- A packing table stands on one cantilevered arm. This part strengthens the corner below the arm, where it meets its post.
- Datum: the corner between the arm's underside and the post's front face, at a right angle.
- Arm: square tube 40 x 40 x 5 mm, running forward 726 mm. Post: tube with a 60 mm wide front face and a 4 mm wall, closed on top level with the arm.
- Load: a packer leaning on the table's far edge, with the table's own weight, makes 520 N m at the post's face.
- Keep within 200 mm forward and 200 mm down: legs and crates move there.
- Washed daily. Twelve a year.

The arm itself is strong enough; the post's thin wall is the trouble. With the arm alone, 520 N m acts between its top and bottom walls, 35 mm apart, and the lower one pushes on the 4 mm face with 15 kN. A gusset reaching 120 mm further down gives a lever of up to 160 mm, and the push at its foot falls to about 3.3 kN.

It is a 6 mm plate of mild steel, 150 mm along the arm and 120 mm down the post. The longer leg lies along the arm, so the arm's highest bending also moves away from the weld at the post.

Both tips end in 10 mm flats instead of points, which would burn away in welding. A laser cuts it from plate with no holes and no bends.

CAD program (build123d, mm):

```python
"""Table gusset."""

from build123d import *

THICK_PLATE = 6
GUSSET = (150, 120)


def outline(plane, corners):
    """A sketch through corners (u, v), rounded where a radius follows."""
    with BuildSketch(plane) as sketch:
        with BuildLine():
            Polyline(*[corner[:2] for corner in corners], close=True)
        make_face()
        for u, v, *radius in corners:
            if radius:
                fillet(sketch.vertices().sort_by_distance((u, v, 0))[0], radius[0])
    return sketch.sketch


def layer(corners, plane, start, end, mode=Mode.ADD):
    """An outline on a plane, extruded between two distances from it."""
    extrude(outline(plane.offset(start), corners), end - start, dir=plane.z_dir, mode=mode)


def made_plate(corners, plane, thickness):
    with BuildPart() as piece:
        layer(corners, plane, -thickness / 2, thickness / 2)
    return piece.part


long, high = GUSSET

result = made_plate([(0, 0), (-long, 0), (-long, -10), (-10, -high), (0, -high)], Plane.YZ, THICK_PLATE)
```
